Cooling air enters a robot station's base at the front, through a fan with a 92 mm square opening, and must leave at the back. This is the back wall.

- It is welded to a base 740 mm wide, and covers 9 to 185 mm above the floor.
- The electrical bay behind it lies between two ribs, with outer faces 219 mm either side of the centre line. Its floor is at 28 mm and its ceiling at 179 mm.
- The outlet needs at least 4,000 mm² of free area, and no 12.5 mm ball may pass through it.
- Two levelling feet stand inside, 315 mm either side of centre, beneath plates at 72 mm. Their nuts are turned with a spanner from outside.
- Indoors, with carton dust; 300 needed a year.

A separate grille would be one more part to lose or clog, so the outlet is cut into the wall itself. Nine upright slots, each 70 x 8 mm, give about 4,900 mm² of free area. Their 8 mm width stops the 12.5 mm ball. At 20 mm pitch, 12 mm of steel stays between them.

The slots reach from 75 to 145 mm above the floor and 84 mm either side of centre. They therefore open only into the electrical bay, well above its floor.

Two notches, 118 mm wide and open below, let a spanner in to the feet. They stop at 70 mm, under the foot plates, and begin 222 mm from the centre so that each rib can be welded over its full height.

The wall is 7.94 mm S235, laser-cut flat and welded in, with no bends or threads.

CAD program (CadQuery, mm):

```python
"""Rear wall, drawn lying flat: x from the centre line, y up from the floor, z from the outer face inward."""

import cadquery as cq

BASE_W = 740
SILL, DECK_Z = 9, 185
WALL_T = 7.94
NOTCH_X, NOTCH_W, NOTCH_TOP = 281, 118, 70


def channel(w, h, radius):
    """A section open at y = 0, with round corners at y = h."""
    return (
        cq.Workplane("XY")
        .box(w, h, WALL_T, centered=(True, False, False))
        .edges("|Z and >Y")
        .fillet(radius)
    )


def end_wall():
    wall = (
        cq.Workplane("XY")
        .box(BASE_W, DECK_Z - SILL, WALL_T, centered=(True, False, False))
        .translate((0, SILL, 0))
    )
    notch = channel(NOTCH_W, NOTCH_TOP - SILL, 6)
    for x in (-NOTCH_X, NOTCH_X):
        wall = wall.cut(notch.translate((x, SILL, 0)))
    return wall


result = (
    end_wall()
    .workplane(origin=(0, 0, 0), offset=-WALL_T / 2)
    .end()
    .cut(
        cq.Workplane("XY")
        .center(0, 110)
        .rarray(20, 1, 9, 1)
        .slot2D(70, 8, 90)  # the fan's outlet
        .extrude(WALL_T)
    )
)
```
